- Closes the lower front of a driverless vehicle and wraps round both front corners.
- Datum: floor z = 0, vehicle middle x = y = 0, front toward -x. The outside follows a rectangle of 800 x 570, corner radius 70.
- Side covers begin at x = -89; another cover begins above z = 198.
- Two separate 1.5 mm steel tabs, spot welded inside the rear edges at z = 65 before coating, reach under the side covers. An M4 screw at x = -75 on each side holds tab and side cover to the chassis.
- The scanner's slot must stay open above z = 142 back to x = -175, and above a line rising from there at 40°.
- It slides on from the front and is held up and down by a floor plate, z = 25 to 30, whose edge lies 3.5 mm inside the outside.
- A rubber safety edge sticks on outside, z = 20 to 50. Its 7 mm lead nipple enters the front at y = 88, z = 39.
- Corner light lenses, 11.4 mm high at z = 118, reach 43 mm past each bend.
- Must back the safety edge in a bump. Indoors. 100 a year.

A wrap over 1,100 mm long with two large bends suits 1.5 mm steel: laser cut flat with all its openings, then rolled at the corners. No tool is needed, which matters at 100 a year.

It runs from z = 23 to 197.5 at the sides, and drops to 142 across the front for the scanner. The rear edges stop at x = -90 and leave a 1 mm seam.

Four tabs, 30 mm wide, are bent inward at the foot. Two at the front rest on the floor plate, and two at the sides pass 0.5 mm under it. The skirt slides on like a drawer; these tabs keep its front from dropping and its sides from lifting. They don't stop it from sliding off ahead, or its rear ends from sagging. The two welded tabs under the side covers do that, with one M4 screw each, in view on the side cover. The safety edge covers the reliefs beside the tabs.

The light slots are 12 mm high, 0.3 clear of the lens above and below, and the lead hole is 8 mm. The skirt is brushed and powder coated.

The part in build123d (millimetres):

```python
"""Front skirt."""

import math
from build123d import *

LENGTH, WIDTH, CORNER = 800, 570, 70
SKIN = 1.5  # sheet of all covers and panels
HEM = 22  # their inward flanges
BASE_TOP = 287
EDGE_LEAD_Y, EDGE_LEAD_Z, EDGE_NIPPLE = 88, 39, 7  # the fenders are safety edges
FRONT_SEAM = -90
SLOT_LOW = 142
SLOT_TOP = 198
SLOT_KNEE, SLOT_SLOPE = -175, 40  # where its ends start to rise, and how steeply
LIGHT_LEG = 44
LIGHT_HIGH = 12
FRONT_LIGHT_Z = 118
PLATE, FLOOR_LOW = 5, 25
FLOOR_TOP = FLOOR_LOW + PLATE
ON = (Align.CENTER, Align.CENTER, Align.MIN)
SIDES = (-1, 1)


def outline(points, plane=Plane.XY, radius=0):
    with BuildSketch(plane) as sketch:
        area = sum(a[0] * b[1] - a[1] * b[0] for a, b in zip(points, points[1:] + points[:1]))
        Polygon(*(points if area > 0 else points[::-1]), align=None)
        if radius:
            fillet(sketch.vertices(), radius)
    return sketch.sketch


def bent(points, t, plane):
    """Section of a bent sheet along its middle line. A corner is (x, y), or (x, y, inner radius) if that isn't t."""
    spots, banks = [Vector(p[:2]) for p in points], []
    ways = [(b - a).normalized() for a, b in zip(spots, spots[1:])]
    left = [Vector(-w.Y, w.X) for w in ways]
    for shift in (t / 2, -t / 2):
        last, edges = spots[0] + left[0] * shift, []
        for k in range(1, len(spots) - 1):
            turn = math.atan2(ways[k - 1].cross(ways[k]).Z, ways[k - 1].dot(ways[k]))
            r = math.copysign((points[k][2] if len(points[k]) > 2 else t) + t / 2, turn)
            centre = spots[k] - ways[k - 1] * r * math.tan(turn / 2) + left[k - 1] * r
            arc = [centre + n.normalized() * (shift - r) for n in (left[k - 1], left[k - 1] + left[k], left[k])]
            edges += [Edge.make_line(last, arc[0]), Edge.make_three_point_arc(*arc)]
            last = arc[2]
        banks += [*edges, Edge.make_line(last, spots[-1] + left[-1] * shift)]
    ends = [Edge.make_line(spots[k] + left[k] * t / 2, spots[k] - left[k] * t / 2) for k in (0, -1)]
    face = Face(Wire(banks + ends))
    return plane * (face if face.normal_at().Z > 0 else -face)


def block(x, y, z, mode=Mode.ADD):
    """A box between these limits."""
    with Locations((sum(x) / 2, sum(y) / 2, sum(z) / 2)):
        Box(*(abs(b - a) for a, b in (x, y, z)), mode=mode)


def pierce(spots, d, plane=Plane.XY, reach=30):
    """Plain holes through what lies near that plane."""
    with BuildSketch(plane) as sketch:
        with Locations(*spots):
            Circle(d / 2)
    extrude(sketch.sketch, reach, both=True, mode=Mode.SUBTRACT)


def hem_screws(end):
    """Places (x, y) of the two tabs across the front (-1) or rear (1). In this skirt they take no screws."""
    return [(end * (LENGTH / 2 - 14), s * 120) for s in SIDES]


def end_wrap(end, seam, low):
    """Plan of a cover that wraps round the front (-1) or the rear (1)."""
    x, y, r = end * (LENGTH - SKIN) / 2, (WIDTH - SKIN) / 2, CORNER - SKIN
    return bent([(seam, -y), (x, -y, r), (x, y, r), (seam, y)], SKIN, Plane.XY.offset(low))


def hems(end, spots, z, up):
    """Inward tabs at a cover's top (1) or bottom (-1) edge, each between two reliefs."""
    for x, y in spots:
        inward = Vector(0, -math.copysign(1, y)) if abs(y) > WIDTH / 2 - HEM else Vector(-end, 0)
        side = Plane(Vector(x, y, z) - inward * 14, inward, inward.cross(Vector(0, 0, up)))
        with Locations(side * Pos(0, PLATE / 2)):
            Box(4 * SKIN, 5 * SKIN + PLATE, 30 + 2 * SKIN, mode=Mode.SUBTRACT)
        extrude(bent([(SKIN / 2, -3 * SKIN), (SKIN / 2, -SKIN / 2), (HEM, -SKIN / 2)], SKIN, side), 15, both=True)


def cover_foot(end):
    """The cover slides on to the floor plate, with two tabs over it and two under it; the safety edge hides them and its lead."""
    hems(end, hem_screws(end), FLOOR_TOP, -1)
    hems(end, [(end * 240, s * (WIDTH / 2 - 14)) for s in SIDES], COVER_LOW, -1)
    pierce([(-end * EDGE_LEAD_Y, EDGE_LEAD_Z)], EDGE_NIPPLE + 1, Plane.YZ.offset(end * LENGTH / 2), 2 * SKIN)


def light_place(end, s, z):
    return Pos(end * (LENGTH / 2 - CORNER), s * (WIDTH / 2 - CORNER), z) * Rot(0, 0, math.degrees(math.atan2(s, end)) - 45)


def light_slot(less=0):
    """The opening for a corner light, with round ends, about the corner's centre."""
    r, end = LIGHT_HIGH / 2 - less, LIGHT_HIGH / 2 - LIGHT_LEG + 3 * less
    with BuildPart() as slot:
        block((end, 2 * CORNER), (end, 2 * CORNER), (-r, r))
        with Locations(Plane.YZ * Pos(end, 0), Plane.ZX * Pos(0, end)):
            Cylinder(r, 2 * CORNER, align=ON)
    return slot.part


def light_slots(end, z):
    add([light_place(end, s, z) * light_slot() for s in SIDES], mode=Mode.SUBTRACT)


COVER_LOW = FLOOR_LOW - SKIN - 0.5
SLOT_RISE = math.tan(math.radians(SLOT_SLOPE))

with BuildPart() as skirt:
    extrude(end_wrap(-1, FRONT_SEAM, COVER_LOW), SLOT_TOP - 0.5 - COVER_LOW)
    slot = [(-LENGTH, SLOT_LOW), (SLOT_KNEE, SLOT_LOW), (SLOT_KNEE + 100, SLOT_LOW + 100 * SLOT_RISE), (-LENGTH, BASE_TOP)]
    extrude(outline(slot, Plane.XZ), WIDTH, both=True, mode=Mode.SUBTRACT)
    light_slots(-1, FRONT_LIGHT_Z)
    cover_foot(-1)

result = skirt.part
```
